Full microplate magazines are carried by a swinging handle. This is the bearing at each end of that handle. Heights are from the magazine wall's outer face.

- The handle is a 3 mm strip with a 7.3 mm hole. It must swing freely over the top and stay on.
- The wall is 3.5 mm thick and has an M3 thread on the pivot's axis.
- A full magazine weighs 6.2 kg and hangs from two pivots. Allow double for a jerk.
- Nothing may catch a glove; keep within 10 mm of the wall.
- Hands and wipes touch it daily; 1,600 a year.

It is round all over, so it is turned from 6061 bar, drilled, parted off and counterbored in a collet, then anodised.

A 7 mm journal gives the strip's hole 0.3 mm of play. It is 4 mm long, 1 mm more than the strip, so tightening the screw clamps the pivot to the wall and leaves the handle free. An 11 mm head overlaps the hole by about 1.9 mm all round and keeps the handle on.

Each pivot carries 61 N at a doubled load, about 2 mm from the wall, or 0.12 N m, which the clamped M3 screw bears easily. The head is 4 mm thick. A 3.1 mm counterbore sinks the cap screw flush, and a 0.8 mm chamfer takes off the edge. The whole pivot stands 8 mm proud.

CAD program (build123d, mm):

```python
"""Bail pivot."""

from typing import NamedTuple
from build123d import *

X = Vector(1, 0, 0)
Z = Vector(0, 0, 1)
WALL_X = 68
BAIL_Z = 563
PIVOT_D, PIVOT_L, PIVOT_HEAD, PIVOT_TOP, PIVOT_SINK = 7, 4, 11, 8, 3.1


def rod(d, at, way, length, mode=Mode.ADD, end_d=None):
    """A cylinder or cone from one point, or from each of a list of points."""
    with Locations(*[Plane(origin=p, z_dir=way) for p in (at if isinstance(at, list) else [at])]):
        if end_d is None:
            Cylinder(d / 2, length, align=(Align.CENTER, Align.CENTER, Align.MIN), mode=mode)
        else:
            Cone(d / 2, end_d / 2, length, align=(Align.CENTER, Align.CENTER, Align.MIN), mode=mode)


def hole(d, at, way, depth, lead_in=0):
    rod(d, at, way, depth, Mode.SUBTRACT)
    if lead_in:
        rod(d + 2 * lead_in, at, way, lead_in, Mode.SUBTRACT, d)


def seat(at, z_dir, x_dir=None):
    return Location(Plane(origin=at, z_dir=z_dir, x_dir=x_dir))


class Screws(NamedTuple):
    """A pattern of screws: they enter the clamped piece at the points, and reach their thread after grip."""
    head: str
    d: float
    length: float
    way: Vector
    grip: float
    points: list
    sink: float = 0

    def moved(self, *places):
        turned = (Location((0, 0, 0), places[0].orientation) * Pos(self.way)).position
        return self._replace(way=turned, points=[(place * Pos(p)).position for place in places for p in self.points])

    def clear(self):
        d = CLEARANCE[self.d]
        hole(d, self.points, self.way, self.grip, (2.24 * self.d + 0.1 - d) / 2 * (self.head == SUNK))
        if self.sink:
            hole(COUNTERBORE[self.d], self.points, self.way, self.sink)

    def tap(self, depth=None):
        hole(self.d, [Vector(p) + self.way * self.grip for p in self.points], self.way, depth or self.length + self.sink - self.grip + 2.5)

    def places(self, *mounts):
        return [m * seat(Vector(p) + self.way * self.sink, -self.way) for m in mounts or [Pos()] for p in self.points]


CAP = "ISO4762"
SUNK = "ISO10642"
CLEARANCE, COUNTERBORE = {2.5: 2.9, 3: 3.4, 4: 4.5, 5: 5.5}, {3: 6.2, 4: 8, 5: 9.5}
PIVOT_SCREW = Screws(CAP, 3, 8, -X, PIVOT_TOP, [(WALL_X + PIVOT_TOP, 0, BAIL_Z)], PIVOT_SINK)

with BuildPart() as pivot:
    rod(PIVOT_D, (0, 0, 0), Z, PIVOT_L)
    rod(PIVOT_HEAD, (0, 0, PIVOT_L), Z, PIVOT_TOP - PIVOT_L)
    chamfer(pivot.edges().sort_by(Axis.Z)[-1], 0.8)
    PIVOT_SCREW._replace(way=-Z, points=[(0, 0, PIVOT_TOP)]).clear()

result = pivot.part
```
